A robot's first axis turns a little more than a full circle. Its end stop therefore slides along a fixed rod: a lug on the turning part pushes it until it meets a cheek of the base. Design the sliding body; 2,000 are needed a year.

Section across the rod, in mm from the rod's centre; u points to the robot's axis, v up:
- Rod 25, in a PTFE-lined bush 28 outside and 30 long; friction 0.15.
- Two soft steel sleeves, 40 outside, are pressed in back to back at u = 57, v = -26, one to each side. Their inner ends lie at most 5 apart.
- In a crash the sleeves fold up under about 210 kN, and need room 58 across for it. The body is then scrapped.
- The lug pushes on the sleeves' caps; the body must not jam on the rod.
- Room: u from -24 to 98, as the lug's foot sweeps past at u = 100; v from -65 to 24. A floor below and a lid above keep the body from turning on the rod.
- Dry, painted surroundings.

The crash force should not bend this body at all. The two sleeves sit in line, with only a 3 mm floor between them, so the blow runs from lug to cheek through sleeve, floor and sleeve. The body just holds them in place, and plain S355 plate will do.

Thickness follows from jamming. At the far edge of a cap the push acts 83 mm from the rod, and a bush 30 mm long then rubs with 2 × 0.15 × 83 / 30 = 0.83 of the push, so it still slides. Plate of 31.75 mm houses that bush.

The outline is plasma-cut; the bush bore and sleeve seats are then machined. Each sleeve stands in a seat 40 mm across and 3 mm deep. Above it the pocket opens to 58 mm, so the folds have room. At the outer edge 6 mm of wall remains round the pocket. One lower corner is cut away at a slant.

The model, in CadQuery:

```python
"""Trailing stop."""

import cadquery as cq

LEAD_IN = 0.6
PRESS = 0.04

STOP_X = -352
STOP_Z = 288
STOP_THICK = 31.75
CRUSH_X = -295
CRUSH_Z = 262
CRUSH_D = 40
CRUSH_FLOOR = 3
CRUSH_SUNK = 3
FOLD_ROOM = 58
CRUSH_PLACE = (CRUSH_X - STOP_X, CRUSH_Z - STOP_Z)
STOP_OUTLINE = [(-21, -14, 12), (28, -64, 20), (92, -64, 37), (92, 22.5, 37), (-21, 22.5, 3)]
STOP_BUSH = (28, 30)  # PTFE-lined: its friction of 0.15 is too low to lock the stop on its rod
STOP_HOLE_D = 25

stop = cq.Workplane("XY").polyline([p[:2] for p in STOP_OUTLINE]).close().extrude(STOP_THICK)
for x, y, radius in STOP_OUTLINE:
    stop = stop.edges(cq.selectors.NearestToPointSelector((x, y, STOP_THICK / 2))).fillet(radius)

# bush bore, with its lead-in
stop = (
    stop.faces(">Z").workplane(origin=(0, 0, 0))
    .hole(STOP_BUSH[0] - PRESS)
    .edges(cq.selectors.NearestToPointSelector((0, 0, STOP_THICK)))
    .chamfer(LEAD_IN)
)

# hole between the sleeve seats
stop = (
    stop.faces(">Z").workplane(origin=(0, 0, 0))
    .pushPoints([CRUSH_PLACE])
    .hole(STOP_HOLE_D)
)

# sleeve seat and room for the folds, on both sides of the floor
floor = CRUSH_FLOOR / 2
shelf = floor + CRUSH_SUNK
crush_seat = (
    cq.Workplane("XZ", origin=(*CRUSH_PLACE, STOP_THICK / 2))
    .polyline([
        (0, floor),
        (CRUSH_D / 2, floor),
        (CRUSH_D / 2, shelf - LEAD_IN),
        (CRUSH_D / 2 + LEAD_IN, shelf),
        (FOLD_ROOM / 2, shelf),
        (FOLD_ROOM / 2, STOP_THICK / 2 + 1),
        (0, STOP_THICK / 2 + 1),
    ])
    .close()
    .revolve(360, (0, 0), (0, 1))
)
stop = stop.cut(crush_seat).cut(crush_seat.mirror("XY", (0, 0, STOP_THICK / 2)))

result = stop
```
